A 20 mm torch cable runs down the middle of a robot's last joint, inside a reducer input that spins at up to 2,700 rpm. Something must stand between them, and also give the wrist's grease seal a surface to run on.

It turns with the steel tool flange. Measured up from the tool face, the flange has a 40 mm bore from 8 to 18, with a 36 mm hole below it. The spinning input has a 41 mm bore and reaches from 24 to 71. The shaft seal, for 40 mm, lies between 72 and 79. The wrist's top is at about 94; the cable comes in there from the side, and bends as the wrist moves. Leave the cable as wide a way as the flange's hole. The joint turns at 520°/s. Quantity: 300 a year.

The neighbours leave a narrow ring: 36 mm inside for the cable, 41 mm outside for the spinning bore. A plain tube with a 2 mm wall fits, and leaves almost 0.5 mm to the reducer input all round.

I turn it from 7075-T6 tube, 40.08 mm outside. That is 0.08 mm over the flange's bore, so it presses in and needs no screws, for which there is no room. Aluminium grows more than the steel flange when warm, so the fit doesn't loosen.

It is 86 mm long, from the flange's shoulder at 8 to the wrist's top at 94, and so passes the whole of the input and the seal. At 520°/s the lip slides at only 9.1 × 0.02 = 0.18 m/s; a 20 µm anodised layer gives it a hard track. The upper mouth is rounded to 1.2 mm, because the cable bends over it.

The part in FreeCAD (millimetres):

```python
"""Twist sleeve. z = 0 is its upper mouth, 94 above the tool face; z runs down, to the flange's shoulder at z = 86."""

import FreeCAD as App
import Part
from FreeCAD import Vector
from math import cos, radians, sin

LEAD_IN = 0.5
TWIST_BORE = 36
TWIST_SLEEVE_D = 40

# pressed into the tool flange; its mouth is rounded for the torch cable
outside = (TWIST_SLEEVE_D + 0.08) / 2
inside = TWIST_BORE / 2
length = 86
flare = 1.2  # radius of the bore's mouth at z = 0

# The wall's section in the XZ plane, with a lead-in on every edge that stands out
wall = Part.makePolygon([
    Vector(inside + flare, 0, 0),
    Vector(outside - LEAD_IN, 0, 0),
    Vector(outside, 0, LEAD_IN),
    Vector(outside, 0, length - LEAD_IN),
    Vector(outside - LEAD_IN, 0, length),
    Vector(inside + LEAD_IN, 0, length),
    Vector(inside, 0, length - LEAD_IN),
    Vector(inside, 0, flare),
])
mouth = Part.Arc(
    Vector(inside, 0, flare),
    Vector(inside + flare * (1 - cos(radians(45))), 0, flare * (1 - sin(radians(45)))),
    Vector(inside + flare, 0, 0),
).toShape()

section = Part.Face(Part.Wire(wall.Edges + [mouth]))
result = section.revolve(Vector(0, 0, 0), Vector(0, 0, 1), 360)
Part.show(result)
```
